This part is the last stop of a robot's vertical axis: it stands upright on the fixed base, 152 mm from that axis, and a 20 mm wide dog on the turning column runs against it from either side. Taking the floor of a 36 mm wide, 12 mm deep well in the base as zero, there are 44 mm of solid iron below, the dog's lower edge is at 31 mm and a wider part of the dog begins at 51 mm. An M6 set screw in the base, 20 mm below zero, presses on the pin's side and holds it. With a 2.5 mm thick cushion round it, it must leave the column free to turn 170° each way. It has to bear 8,060 N again and again, and to catch 240 J once without breaking off, after which it is replaced. Production is 300 a year.

Two demands pull on the diameter. For 170° of swing, half the dog plus pin and cushion may take 152 × sin 10° = 26.4 mm, so the pin can be at most 27.8 mm thick. I take 25 mm.

The pin ends at 48 mm, 3 mm under the wide part of the dog, and overlaps the dog by 17 mm. The force acts about 39 mm up: 8,060 N × 39 mm = 314 N m, or 206 MPa.

No pin of this size stays straight under 240 J, so it must bend and not snap. Normalised C45 yields at 305 MPa. The pin's skin reaches that at about 470 N m, 1.5 times the 314 N m, and the whole section at about 790 N m, where it bends: 240 / 790 = 0.30 rad, or 17°. Over the well's depth it then leans 3.7 mm. The wall is 5.5 mm away, so the pin stays clear of it and only squeezes the cushion.

It is plain turned bar, 88 mm long with 40 mm in the iron. A slip fit of 0.04 mm lets a bent one be changed once the set screw is loosened.

CAD program (build123d, mm):

```python
"""Stop pin."""

from dataclasses import dataclass
from build123d import *

STOCK = 3
PLAY = 0.04  # comes off the pin's diameter, for its slip fit
EDGE = 0.5  # chamfers of a round piece that sets none of its own; the pin's are 1
CORD, GROOVE_W, GROOVE_H = 2, 2.7, 1.55  # O-rings and their grooves
POST_H = 36
STOP_D = 25
STOP_SUNK = 40
STOP_FREE = 12
SHAFT_BEARING = (10, 22, 6)


@dataclass(frozen=True)
class Pocket:
    """A milled face: all that stands within height above the floor goes, inside a rectangle with round corners."""
    floor: Location
    length: float
    width: float
    height: float = 2 * STOCK
    r: float = 10.5


@dataclass(frozen=True)
class Turned:
    """A round piece along z from start: its steps outside and inside, each a diameter and the z where it ends."""
    start: float
    outside: tuple
    inside: tuple = ()
    edge: float = EDGE

    @property
    def end(self):
        return self.outside[-1][1]

    def side(self, inner=False):
        """Radius and z along one side, with every edge that stands out chamfered."""
        steps, out = (self.inside, -1) if inner else (self.outside, 1)
        points, z = [], self.start
        for k, (d, end) in enumerate(steps):
            cuts = [min(self.edge, out * (d - steps[j][0]) / 4) if 0 <= j < len(steps) else self.edge for j in (k - 1, k + 1)]
            first, last = (max(c, 0) * (d > 0) for c in cuts)
            points += [(d / 2 - out * first, z)] * (first > 0) + [(d / 2, z + first), (d / 2, end - last)] + [(d / 2 - out * last, end)] * (last > 0)
            z = end
        return points or [(0, self.start), (0, self.end)]


@dataclass(frozen=True)
class Neck:
    """The groove of an O-ring round a pilot: the bore that the ring seals, and the z of its middle."""
    bore: float
    z: float

    @property
    def floor(self):
        return self.bore - 2 * GROOVE_H

    @property
    def ring(self):
        return self.bore - 2 * CORD


def machine(*features):
    """Cuts holes, pockets and grooves into the piece that is being built."""
    for f in features:
        if isinstance(f, Pocket):
            with BuildSketch(f.floor) as outline:
                RectangleRounded(f.length, f.width, f.r)
            extrude(outline.sketch, f.height, mode=Mode.SUBTRACT)
            continue
        if isinstance(f, Neck):
            put(Pos(0, 0, f.z - GROOVE_W / 2), turned(Turned(0, [(f.bore + 1, GROOVE_W)], [(f.floor, GROOVE_W)], 0)), Mode.SUBTRACT)
            continue
        r = f.d / 2
        points = [(0, f.well), (f.well_d / 2, f.well), (f.well_d / 2, 0)] if f.well else [(0, 0)]
        points += [(r + f.lead, 0)] * (f.lead > 0) + [(r, -f.lead), (r, -f.depth)]
        if f.kind == "tap" and f.blind:
            core, deep = f.drilled
            points += [(core / 2, -f.depth), (core / 2, -deep), (0, -deep - 0.18 * core)]
        else:
            points += [(0, -f.depth)]
        with Locations([f.face * Pos(*spot) for spot in f.spots]):
            add(spun(points), mode=Mode.SUBTRACT)


def spun(points):
    """The solid that an outline of radii and heights sweeps about z."""
    return Solid.revolve(Face(Wire.make_polygon([(r, 0, z) for r, z in points])), 360, Axis.Z)


def turned(shape):
    return spun(shape.side() + shape.side(inner=True)[::-1])


def put(place, shape, mode=Mode.ADD):
    """Adds a shape to the piece that is being built, or takes it away."""
    add(place * shape, mode=mode)


def make_round(shape, *features):
    with BuildPart() as piece:
        add(turned(shape))
        machine(*features)
    return piece.part


STOP_PIN = Turned(-STOP_SUNK, [(STOP_D - PLAY, STOP_FREE + POST_H)], edge=1)


def make_race(size, outer):
    """One ring of a deep-groove ball bearing; the balls are a band on the inner ring that runs in the groove of the outer one."""
    d, big, width = size
    split, balls, side = d + round(0.32 * (big - d), 1), d + round(0.75 * (big - d), 1), width / 4
    if outer:
        return make_round(Turned(0, [(big, width)], [(split + 0.05, side - 0.05), (balls + 0.05, width - side + 0.05), (split + 0.05, width)], 0.3))
    return make_round(Turned(0, [(split, side), (balls, width - side), (split, width)], [(d, width)], 0.3))


inner = make_race(SHAFT_BEARING, False)

result = make_round(STOP_PIN)
```
